Students work beside this robot, so its turning turret needs a cover on the left side, removable with a hex key. Sizes in mm: left and forward from the turning axis, heights from the bench.

- M3 threads facing forward: 32 left, 122 forward, 77 and 100.5 high.
- M3 threads facing left, at 83 left: 90 forward, 51 and 97 high; 42 behind, 103 and 145 high; 19 forward, 145 high.
- An arm drive sticks out to the left through this side. Its axis is 90 forward and 136 high, and it reaches 26 from that axis, or 28 down and back at its outer end. Its leads enter just behind it.
- An upright motor in the middle reaches 28 left and stands 227 high.
- The floor's nose, 43 to each side and 57 high at its top, comes out flush in front.
- A panel closes the back, 58.5 behind.
- The fixed base underneath is 31 high.

Yearly need: 400.

The drive decides the shape. Its underside is about 110 mm high, so the front part is only a skirt, from 40 to 107 mm. Behind the drive the wall rises and folds in as a roof at 177.5 mm, starting 52 mm in front of the turning axis. That leaves almost 12 mm behind the drive for its leads, and the cover comes off sideways without touching the drive.

I make it from one blank of 5052, 1.5 mm thick. Skirt and roof each turn their corner in two bends of 45°, which takes 22 mm off the corner, so that no square corner faces the students. The roof stops 34 mm from the axis, 6 mm clear of the upright motor. A notch lets the floor's nose through with 0.5 mm to spare.

The five side holes are 3.8 mm for M3, since they meet both posts and panel; the two in front are 3.4 mm. The roof has no hole: no lead, hose or screw passes there, and one would only let dirt and dropped screws in. Cut by laser, folded and powder coated white.

The model, in CadQuery:

```python
"""Left cover."""

from math import pi, tan
import cadquery as cq

CLEAR = {2: 2.4, 2.5: 2.9, 3: 3.4, 4: 4.5, 5: 5.5, 6: 6.6}  # clearance holes, ISO 273
SHOULDER = (90, 136)
FLOOR_Z, FLOOR_T = 47, 10
FLOOR_TOP = FLOOR_Z + FLOOR_T
FLOOR_HALF = 43
FLOOR_REAR = 57
CHEEK_IN, CHEEK_T = 28, 8
CHEEK_FRONT = 32
COVER_T = 1.5
COVER_HALF, COVER_FACET = 84.5, 22
COVER_FRONT = SHOULDER[0] + CHEEK_FRONT + COVER_T
COVER_REAR = FLOOR_REAR + COVER_T
COVER_Z, SKIRT_TOP, ROOF_Z = 40, 107, 177.5
ROOF_IN, ROOF_FRONT = 34, 52
FRONT_SCREWS = (77, 100.5)
POST_SCREWS = (51, 97)
REAR_SCREWS = ((42, 103), (42, 145), (-19, 145))  # y and z


def side_cover():
    """The left cover: a side wall with a faceted skirt folded round the front and a roof folded in behind the drive."""
    wrap, eave = COVER_FRONT - COVER_FACET - 4, ROOF_Z - COVER_FACET - 4  # where the flat wall ends
    inside = COVER_HALF - COVER_T
    bend = COVER_HALF - COVER_FACET
    mitre = COVER_T * tan(pi / 8)  # shift of the inside corners at the 45 degree bends

    wall = (
        cq.Workplane("YZ", origin=(COVER_HALF, 0, 0))
        .polyline([
            (COVER_REAR, COVER_Z),
            (-wrap, COVER_Z),
            (-wrap, SKIRT_TOP),
            (-ROOF_FRONT, SKIRT_TOP),
            (-ROOF_FRONT, eave),
            (COVER_REAR, eave),
        ])
        .close()
        .extrude(-COVER_T)
        .edges("|X and >Y and <Z").fillet(2)
        .edges("|X")
        .edges(cq.selectors.NearestToPointSelector((COVER_HALF - COVER_T / 2, -ROOF_FRONT, SKIRT_TOP)))
        .fillet(6)
    )

    skirt = (
        cq.Workplane("XY", origin=(0, 0, COVER_Z))
        .polyline([
            (CHEEK_IN, -COVER_FRONT),
            (bend, -COVER_FRONT),
            (COVER_HALF, COVER_FACET - COVER_FRONT),
            (COVER_HALF, -wrap),
            (inside, -wrap),
            (inside, COVER_FACET - COVER_FRONT + mitre),
            (bend - mitre, COVER_T - COVER_FRONT),
            (CHEEK_IN, COVER_T - COVER_FRONT),
        ])
        .close()
        .extrude(SKIRT_TOP - COVER_Z)
        .faces("+(1,-1,0)").edges("|Z").fillet(2 * COVER_T)
        .faces("-(1,-1,0)").edges("|Z").fillet(COVER_T)
        .edges("|Y and <X and >Z").fillet(2)
    )

    edge = FLOOR_HALF + 0.5  # the floor's nose shows through the skirt
    nose = (
        cq.Workplane("XY", origin=(0, -COVER_FRONT, COVER_Z))
        .box(edge, COVER_T, FLOOR_TOP + 0.5 - COVER_Z, centered=False)
        .edges("|Y and >X and >Z").fillet(0.5)
    )
    skirt = skirt.cut(nose).edges("|Y and <Z").edges("<X").fillet(10)

    roof = (
        cq.Workplane("XZ", origin=(0, -ROOF_FRONT, 0))
        .polyline([
            (COVER_HALF, eave),
            (COVER_HALF, ROOF_Z - COVER_FACET),
            (bend, ROOF_Z),
            (ROOF_IN, ROOF_Z),
            (ROOF_IN, ROOF_Z - COVER_T),
            (bend - mitre, ROOF_Z - COVER_T),
            (inside, ROOF_Z - COVER_FACET - mitre),
            (inside, eave),
        ])
        .close()
        .extrude(-(ROOF_FRONT + COVER_REAR))
        .faces("+(1,0,1)").edges("|Y").fillet(2 * COVER_T)
        .faces("-(1,0,1)").edges("|Y").fillet(COVER_T)
        .edges("|Z and <X and <Y").fillet(10)
        .edges("|Z and <X and >Y").fillet(2)
    )

    front_holes = (
        cq.Workplane("XZ", origin=(0, -COVER_FRONT, 0))
        .pushPoints([(CHEEK_IN + CHEEK_T / 2, z) for z in FRONT_SCREWS])
        .circle(CLEAR[3] / 2)
        .extrude(-COVER_T)
    )
    side_holes = (
        cq.Workplane("YZ", origin=(COVER_HALF, 0, 0))
        .pushPoints([(-SHOULDER[0], z) for z in POST_SCREWS] + list(REAR_SCREWS))
        .circle((CLEAR[3] + 0.4) / 2)
        .extrude(-COVER_T)
    )
    return wall.union(skirt).union(roof).cut(front_holes).cut(side_holes)


result = side_cover()
```
